This plate is the inner wall of a slope mower's hollow sill, beside the battery bay. Coordinates are (rearward, up) from the rear axle, in mm.
- Steel bands close the sill along (-283, 151), (-175, 111), (105, 89), (105, -60), (75, -90), (-45, -90) and (-283, -69).
- A wheel drive's round cover, 113 across, projects through it on the axle. A 23 mm plug leaves the cover 30 degrees forward of vertical; its elbow lies 80 from the axle and reaches 40 forward, 30 degrees below level, in the plate's own plane.
- A 30 mm tail rail runs overhead with its axis through (40, 178), rising 15 degrees to the rear. It needs support here, with 600 N downward.
- The battery's ramp, 5 thick, attaches to the inner face along the line from (-282, 68) to (100, -71), interrupted for 110 at the drive, with 540 N.
- M4 screws for cable clips at (-233, 123) and (-155, 94).
- Wet; 800 a year, half of them for each side.

One flat plate can close the sill, carry the ramp and hold up the rail, so I extend its outline into a strut instead of adding a bracket. It is 4 mm S235, laser-cut and welded to the bands, which also gives enough thread for the two M4 clip screws.

The drive's hole is 124 mm, leaving 5.5 mm round the cover. A 76 × 54 mm window, turned 30 degrees with the plug, opens into that hole, so the plug can be fitted and its cable can leave forward.

The strut leans rearward from the sill to the rail and has a slot along it. About 41 mm of width remains beside the slot. With 600 N on top and a 40 mm lean, the stress is only about 15 MPa.

Most of the outline lies about 1 mm inside the bands' outer line, as a step for the welds. At the lower rear corner it stands about 5 mm proud of them.

CAD program (CadQuery, mm):

```python
"""Bay plate."""

import math
import cadquery as cq


def sin(angle):
    return math.sin(math.radians(angle))


def cos(angle):
    return math.cos(math.radians(angle))


def tan(angle):
    return math.tan(math.radians(angle))


def step(point, length, angle):
    """In the side view: the point so far along that direction."""
    return point[0] + length * cos(angle), point[1] + length * sin(angle)


def bearing_of(a, b):
    return math.degrees(math.atan2(b[1] - a[1], b[0] - a[0]))


def tangent_from(point, centre, radius, side):
    """Where a line from the point touches a circle, on the one side or the other."""
    return step(centre, radius, bearing_of(centre, point) + side * math.degrees(math.acos(radius / math.dist(point, centre))))


REAR_R = 185
WHEELBASE = 505
REAR_AXLE = (WHEELBASE, REAR_R)
BAY_T = 4
TUBE_D = 30
PORTAL_LEAN = 30
PORTAL_H = 290
TUBE_R = TUBE_D / 2
PORTAL_UP = 90 - PORTAL_LEAN
PORTAL_FOOT = (-193, 168)
PORTAL_HEAD = step(PORTAL_FOOT, PORTAL_H, PORTAL_UP)
SILL_KNEE, SILL_TAIL, SILL_HEEL, SILL_SOLE, SILL_TOE = (330, 296), (610, 274), (610, 125), (580, 95), (460, 95)
SILL_HEAD = tangent_from(SILL_KNEE, PORTAL_HEAD, TUBE_R, 1)
SILL_FOOT = tangent_from(SILL_TOE, PORTAL_FOOT, TUBE_R, -1)
SEAM_GAP = 3
SEAM_FOOT = (336, 324)
RAIL_SLOPE = 15
CAP_ID = 110
REAR_TILT = 30
BASKET_FRONT = 222
ROLLER = (250, 261.5)
RAMP_SLOPE = -20
CLIP_AT = (5, 88)
CLIP_ABOVE = 35
CLIP_REACH = 16


def height_on(a, b, y):
    return a[1] + (y - a[0]) * tan(bearing_of(a, b))


def sill_height(y):
    return height_on(SILL_HEAD, SILL_KNEE, y) if y < SILL_KNEE[0] else height_on(SILL_KNEE, SILL_TAIL, y)


SKIRT_FOOT = (SEAM_FOOT[0] + SEAM_GAP, SEAM_FOOT[1])
RAIL_AXIS = step(SKIRT_FOOT, TUBE_R + 0.9, RAIL_SLOPE - 90)  # a point of the rail's centre line in the side view


def rail_underside(y):
    return y, RAIL_AXIS[1] + (y - RAIL_AXIS[0]) * tan(RAIL_SLOPE) - TUBE_R / cos(RAIL_SLOPE)


CLIP_SCREWS = [step(step(ROLLER, along, RAMP_SLOPE), CLIP_ABOVE + CLIP_REACH, RAMP_SLOPE + 90) for along in CLIP_AT]
STRUT = ((505, 545), (574, 614))  # y of its front and rear edge, at the sill and at the rail
STRUT_SLOT = ((550, 298), (572, 336))
SLOT_W = 18


def make_bay_plate():
    """Inner wall of the sill, with the slotted strut that carries the rail.

    y runs to the rear and z up, from the floor under the front axle, so the rear axle lies at (505, 185); x is the thickness, about its middle.
    """
    front, rear, feet = BASKET_FRONT, SILL_TAIL[0], [(y, sill_height(y) - 1) for y, _ in STRUT]
    heads = [rail_underside(y) for _, y in STRUT]
    plate = (
        cq.Workplane("YZ")
        .polyline([
            (front, height_on(SILL_FOOT, SILL_TOE, front) + 1), (SILL_TOE[0], SILL_TOE[1] + 1), (SILL_SOLE[0], SILL_SOLE[1] + 1),
            (rear - 1, SILL_HEEL[1] - 8), (rear - 1, SILL_TAIL[1] - 1), feet[1], heads[1], heads[0], feet[0],
            (SILL_KNEE[0], SILL_KNEE[1] - 1), (front, sill_height(front) - 1),
        ])
        .close()
        .extrude(BAY_T / 2, both=True)
    )
    a, b = STRUT_SLOT
    holes = (
        cq.Workplane("YZ")
        .pushPoints([((a[0] + b[0]) / 2, (a[1] + b[1]) / 2)])
        .slot2D(math.dist(a, b) + SLOT_W, SLOT_W, bearing_of(a, b))
        .pushPoints([REAR_AXLE])
        .circle(CAP_ID / 2 + 7)
        .pushPoints(CLIP_SCREWS)
        .circle(4 / 2)
        .extrude(BAY_T, both=True)
    )
    # window for the drive's plug
    window = (
        cq.Workplane("YZ", origin=(0, *REAR_AXLE))
        .transformed(rotate=(0, 0, REAR_TILT))
        .center(-24, 73)
        .rect(76, 54)
        .extrude(BAY_T, both=True)
        .edges("|X")
        .fillet(8)
    )
    return plate.cut(holes).cut(window)


result = make_bay_plate()
```
